This part closes the filter basket of a pool robot and the well round it, and the owner lifts the basket out by it with 1 kg of wet debris inside.

Datum: the basket's middle, z = 0 at its rim; x lengthwise, y across.

- Basket: 112 x 204 outside, corner radius 10, wall 2, with a rim that stands out 4. On each y side a catch 16 long reaches out to y 106, from z -20 to -18.
- A strainer inside has its top flange at z -3.2 and must be kept from rising.
- Well: x -68.8 to 66.5, y ±116.5, corner radius 16, wall 2.5, top at z -0.1. On its -x side, over y ±45, the wall of the pump's duct rises 20 higher; its face is at x -68.3, and the lid must stay clear of it. The pump sucks on the well, so leaks cost flow.
- 60 mm is free above the middle.

The basket must sink without trapped air and open without tools. Chlorinated and salt water; 40,000 a year.

PP bends often without cracking and stands pool water, which suits a lid with snap hooks. It is one moulding.

A 2.5 mm plate covers basket and well together. Under it two lips, each 3 deep, drop inside the two walls with 0.3 and 0.4 of clearance, which keeps the leak small. The inner lip ends 0.2 above the strainer's flange and holds it down. Two ribs, 9 deep, stiffen the plate.

A hook 11 wide on each side reaches under the basket's catch by 1 mm. Over a length of 20 and a thickness of 1.9, opening it strains the root by 1.5 x 1.9 x 1 / 20² = 0.7 %. Slots in the plate let the mould's steel reach the barbs.

The handle is a bar 11 wide and 3 thick, 30 above the plate, with 76 of clear length for the fingers; one slide forms the space under it. An adult's finger is 15 to 20 thick and wouldn't pass under a bar at 14.5; at 30 it has 10 or more to spare. The bar's top stands at z 35.5, within the 60 that is free. Four 4 mm vents let the air out.

CAD program (FreeCAD, mm):

```python
"""Basket lid. Closes the basket and the well; about the basket's middle, its underside at z = 0."""

import FreeCAD as App
import Part
from FreeCAD import Vector
from math import cos, radians, sin, tan

WALL = 2.5
SEAM = 0.4
BASKET_X = (38, 150)
BASKET_Y = 102
BASKET_Z = (22, 168)
BASKET_WALL = 2
BASKET_RIM = 4
WINDOW_Z = (38, 142)
BASKET_MIDDLE = sum(BASKET_X) / 2
WELL_X = (25.2, 160.5)
WELL_Y = 116.5
WELL_R = 16


def outline(sides, z, inset=0.0):
    """A closed wire round the oblong (x0, x1, y0, y1, radius) at height z, moved inward by inset."""
    x0, x1, y0, y1, r = sides
    x0, x1, y0, y1 = x0 + inset, x1 - inset, y0 + inset, y1 - inset
    if not r:
        return Part.makePolygon([Vector(x, y, z) for x, y in ((x0, y0), (x1, y0), (x1, y1), (x0, y1), (x0, y0))])
    r -= inset
    turns = []
    for x, y, start in ((x1 - r, y1 - r, 0), (x0 + r, y1 - r, 90), (x0 + r, y0 + r, 180), (x1 - r, y0 + r, 270)):
        angles = [radians(start + turn) for turn in (0, 45, 90)]
        turns.append([Vector(x + r * cos(a), y + r * sin(a), z) for a in angles])
    edges = []
    for turn, following in zip(turns, turns[1:] + turns[:1]):
        edges.append(Part.Arc(*turn).toShape())
        edges.append(Part.LineSegment(turn[-1], following[0]).toShape())
    return Part.Wire(edges)


def prism(sides, length, draft=0.0, inset=0.0):
    """An oblong drawn up from z = 0 (down, if length is negative), narrowing by the draft."""
    start = outline(sides, 0, inset)
    if not draft:
        return Part.Face(start).extrude(Vector(0, 0, length))
    end = outline(sides, length, inset + abs(length) * tan(radians(draft)))
    return Part.makeLoft([start, end], True, True)


def centred(x, y, length, width, r=0):
    return (x - length / 2, x + length / 2, y - width / 2, y + width / 2, r)


def across(profile, width, r=0):
    """A profile of (y, z) points drawn out along x, centred, with its top corners rounded by r."""
    points = [Vector(-width / 2, y, z) for y, z in profile]
    shape = Part.Face(Part.makePolygon(points + points[:1])).extrude(Vector(width, 0, 0))
    if r:
        top = max(z for y, z in profile)
        corners = [e for e in shape.Edges if abs(e.CenterOfMass.x) < 0.01 and abs(e.CenterOfMass.z - top) < 0.01]
        shape = shape.makeFillet(r, corners)
    return shape


CATCH_Z = WINDOW_Z[1] + 6
BASKET_SIZE, HOOK_BARB = (BASKET_X[1] - BASKET_X[0], 2 * BASKET_Y), 1.3
BASKET_HANDLE = [(-43, WALL), (-38, WALL + 30), (38, WALL + 30), (43, WALL)]  # room for an adult's fingers, 15 to 20 thick

plan = centred(0, 0, *BASKET_SIZE, 10)
cover = (WELL_X[0] - BASKET_MIDDLE, WELL_X[1] - BASKET_MIDDLE, -WELL_Y, WELL_Y, WELL_R)
rim, catch = BASKET_Y + BASKET_RIM + 0.3, CATCH_Z - BASKET_Z[1] - 0.2

lid = prism(cover, WALL, inset=0.9)

# A lip into each, and two ribs
lips = [prism(sides, -3, 2, inset).cut(prism(sides, -3, -2, inset + 1.7))
        for sides, inset in ((plan, BASKET_WALL + 0.3), (cover, WALL + SEAM))]
ribs = [prism(centred(x, 0, 1.6, 2 * BASKET_Y - 18), -9, 1) for x in (-12, 12)]
lid = lid.fuse(lips + ribs).removeSplitter()

slots = [prism(centred(0, y, 12, 3.5), WALL) for y in (rim - 1.5, 1.5 - rim)]
# vents, so that it traps no air as it sinks
vents = [Part.makeCylinder(2, WALL, Vector(x, y, 0)) for x in (-42, 42) for y in (-85, 85)]
lid = lid.cut(slots + vents)

handle = across([(-46, WALL), (46, WALL), (40.7, WALL + 33), (-40.7, WALL + 33)], 12, 6)
handle = handle.common(prism(centred(0, 0, 12, 100), WALL + 34, 1))
handle = handle.cut(across(BASKET_HANDLE, 14, 3))

hook = across([(rim + 0.25, 0), (rim, catch), (rim - HOOK_BARB, catch), (rim - HOOK_BARB, catch - 0.8),
               (rim + 0.6, catch - 4), (rim + 1.7, catch - 4), (rim + 2.2, 0)], 11)

result = lid.fuse([handle, hook, hook.mirror(Vector(0, 0, 0), Vector(0, 1, 0))]).removeSplitter()
Part.show(result)
```
